- Stiffens one side of a 2 mm laminate plate that juts from an aircraft's nose with a camera gimbal below it.
- Datum: the aft screw, on the rail's centreline; forward is positive.
- Aft screw: M3, through rail and plate into a riser whose top runs from -13.65 to 3.35. Front screw: M3 with a nut, at 36.9.
- Plate: ends at -16.65 and 48.35; its side edge is 5 mm outboard of the screws.
- The plate's other holes must stay open from above: 5.5 mm at -6.15, 6.15, 18.45, 30.75 and 43.05; 2 mm at 12.3 and 24.6.
- A controller box stands 14 mm inboard.
- The gimbal pulls 7.5 N at worst, shared by two rails, at up to 44.35.
- 600 a year; mass matters.

Stiffness is wanted along one line only, so a narrow strip does more per gram than a thicker plate. It is routed from 3 mm phenolic laminate.

The strip is 10 mm wide, 5 mm each side of the screws, and so flush with the plate's edge. It is 62 mm long, from the back of the riser's top to the plate's front edge, and ties the overhang to its support.

The 5.5 mm holes set the strength, since they leave 4.5 mm of width. The one just ahead of the riser is 38 mm from the foremost load. If the rail took its 3.75 N share without help from the plate, the stress would be 3.75 × 38 / (4.5 × 3² / 6) = 21 MPa, which phenolic laminate bears.

Two 3.2 mm holes take the screws, and two of 2 mm match the plate. The front corners are rounded to 3.5 mm and the rear ones to 1.5 mm.

CAD program (FreeCAD, mm):

```python
"""Nose rail. Forward is -y; the aft screw, from which the brief measures, is at x = 0, y = -111.65. The underside is at z = 0."""

import FreeCAD as App
import Part
from FreeCAD import Vector

CLEAR = {2: 2.2, 2.5: 2.7, 3: 3.2}
NOSE_Y = (-160, -95)
NOSE_CORNER = 3.5
RAIL_W, RAIL_T, RAIL_REAR = 10, 3, -98
RAIL_HOLE_D, RAIL_FIRST, RAIL_PITCH, RAIL_HOLES, RAIL_SMALL_D = 5.5, -105.5, 12.3, 5, 2
RAIL_BIG_Y = [RAIL_FIRST - k * RAIL_PITCH for k in range(RAIL_HOLES)]
RAIL_SCREW_Y = [RAIL_FIRST - k * RAIL_PITCH for k in (0.5, 3.5)]
RAIL_SMALL_Y = [RAIL_FIRST - k * RAIL_PITCH for k in (1.5, 2.5)]


def upright_edges(shape, y):
    """The edges along z at this y."""
    return [e for e in shape.Edges if e.BoundBox.ZLength > RAIL_T / 2 and abs(e.CenterOfMass.y - y) < 0.01]


def rail_holes(columns):
    holes = []
    for diameter, rows in ((RAIL_HOLE_D, RAIL_BIG_Y), (CLEAR[3], RAIL_SCREW_Y), (RAIL_SMALL_D, RAIL_SMALL_Y)):
        for x in columns:
            for y in rows:
                holes.append(Part.makeCylinder(diameter / 2, RAIL_T + 2, Vector(x, y, -1)))
    return holes


rail = Part.makeBox(RAIL_W, RAIL_REAR - NOSE_Y[0], RAIL_T, Vector(-RAIL_W / 2, NOSE_Y[0], 0))
rail = rail.makeFillet(NOSE_CORNER, upright_edges(rail, NOSE_Y[0]))
rail = rail.makeFillet(1.5, upright_edges(rail, RAIL_REAR))
rail = rail.cut(rail_holes((0,)))

result = rail
Part.show(result)
```
